The little finger of a prosthetic hand has a metal core and needs a soft, skin-like end that grips. From the knuckle axis, x runs along the finger, y toward the pad and z across.

- The metal base ends at x = 32 as an oval, 15 mm deep and 14.5 mm wide.
- Beyond it a blade 4 mm thick runs through (32, 0), (48, 3.2) and (64, 11.3). Its edges are 5, 4.8 and 3 mm from that line. It has 4 mm holes at (40, 0.8), (48, 3.2) and (56, 7).
- The ring finger runs alongside, 17 mm away between centres, and is up to 8.8 mm wide on this side. The two must not rub.
- The fingertip should lie within 85 mm of the knuckle.
- It touches objects first with about 3 N, and may carry a bag of 50 N.
- It must not twist or pull off. Wet hands, sweat; 20 a year.

I cast this end in silicone straight round the metal core. It flows through the three 4 mm holes and sets as plugs, so the end is locked to the blade without relying on adhesion.

The outside starts 15.6 mm deep and 15 mm wide, slightly proud of the metal base all round, so an object touches silicone before metal. It follows the blade's curve toward the pad, narrows to 12.4 x 13 mm and closes in a 12 mm dome. The tip ends about 76 mm from the knuckle.

Softness is placed where it is used. In front of the blade there are 9 mm of silicone and at the sides about 5 mm. Over the pad there are 2 to 3 mm, thin enough that a bag's handle rests on a firm core and does not roll the finger's surface away. At 7.5 mm to the side it leaves 0.7 mm to the ring finger.

CAD program (CadQuery, mm):

```python
"""Little end."""

import math

import cadquery as cq


def polar(r, angle, about=(0, 0)):
    return about[0] + r * math.cos(math.radians(angle)), about[1] + r * math.sin(math.radians(angle))


def heading(a, b):
    return math.degrees(math.atan2(b[1] - a[1], b[0] - a[0]))


# x, y, angle and the two half widths of each section
ROWS = ((32, 0, 0, 7.8, 7.5), (40, 0.8, 11, 7.8, 7.5), (48, 3.2, 22, 7.2, 7.2), (56, 7, 28, 6.8, 7), (64, 11.3, 28, 6.2, 6.5))
DOME = 12
BLADE_HALF, BLADE_R, KEY_HOLE = 2, (5, 4.8, 3), 4


def belt(a, b):
    """The outline of a belt laid round two (x, y, radius) wheels."""
    along = heading(a, b)
    turn = math.degrees(math.acos((a[2] - b[2]) / math.dist(a[:2], b[:2])))
    return (
        cq.Workplane("XY", origin=(0, 0, -BLADE_HALF))
        .moveTo(*polar(a[2], along + turn, a))
        .threePointArc(polar(a[2], along + 180, a), polar(a[2], along - turn, a))
        .lineTo(*polar(b[2], along - turn, b))
        .threePointArc(polar(b[2], along, b), polar(b[2], along + turn, b))
        .close()
    )


def even(rows, count):
    """Rows at even steps, on curves that pass through the given ones and never overshoot them."""
    steps = [math.hypot(b[0] - a[0], b[3] - a[3]) for a, b in zip(rows, rows[1:])]
    rates = [[(v - u) / h for u, v in zip(a, b)] for a, b, h in zip(rows, rows[1:], steps)]
    slopes = [rates[0], *([2 * p * q / (p + q) if p * q > 0 else 0 for p, q in zip(a, b)] for a, b in zip(rates, rates[1:])), rates[-1]]
    starts, out = [sum(steps[:k]) for k in range(len(steps) + 1)], []
    for s in (starts[-1] * i / (count - 1) for i in range(count)):
        k = sum(start <= s for start in starts[:-1]) - 1
        t, h = (s - starts[k]) / steps[k], steps[k]
        out.append([
            (1 + 2 * t) * (1 - t) ** 2 * a + t * (1 - t) ** 2 * h * p + t * t * (3 - 2 * t) * b + t * t * (t - 1) * h * q
            for a, b, p, q in zip(rows[k], rows[k + 1], slopes[k], slopes[k + 1])
        ])
    return out


def lofted(rings):
    return cq.Solid.makeLoft([
        cq.Wire.assembleEdges([
            cq.Edge.makeSpline([cq.Vector(*spot) for spot in spots], periodic=True, parameters=list(range(len(spots) + 1)))
        ])
        for spots in rings
    ])


def soft_body():
    """The soft end of a digit, from its base to its domed tip."""
    rows = even(ROWS, 18)
    x, y, angle, a, b = rows[-1]
    rows += [
        (*polar(DOME * math.sin(t), angle, (x, y)), angle, a * math.cos(t), b * math.cos(t))
        for t in map(math.radians, range(12, 85, 12))
    ]
    turns = [polar(1, 90 + 22.5 * k) for k in range(16)]
    return lofted([[(*polar(a * c, angle + 90, (x, y)), b * s) for c, s in turns] for x, y, angle, a, b in rows])


# the blade that carries the soft end, with its key holes
root, bend, tip = ((*row[:2], r) for row, r in zip(ROWS[::2], BLADE_R))
keys = (
    cq.Workplane("XY", origin=(0, 0, -BLADE_HALF - 1))
    .pushPoints([row[:2] for row in ROWS[1:-1]])
    .circle(KEY_HOLE / 2)
    .extrude(2 * BLADE_HALF + 2)
)
core = (
    belt(root, bend).extrude(2 * BLADE_HALF)
    .union(belt(bend, tip).extrude(2 * BLADE_HALF))
    .cut(keys)
)

result = cq.Workplane(obj=soft_body()).cut(core)
```
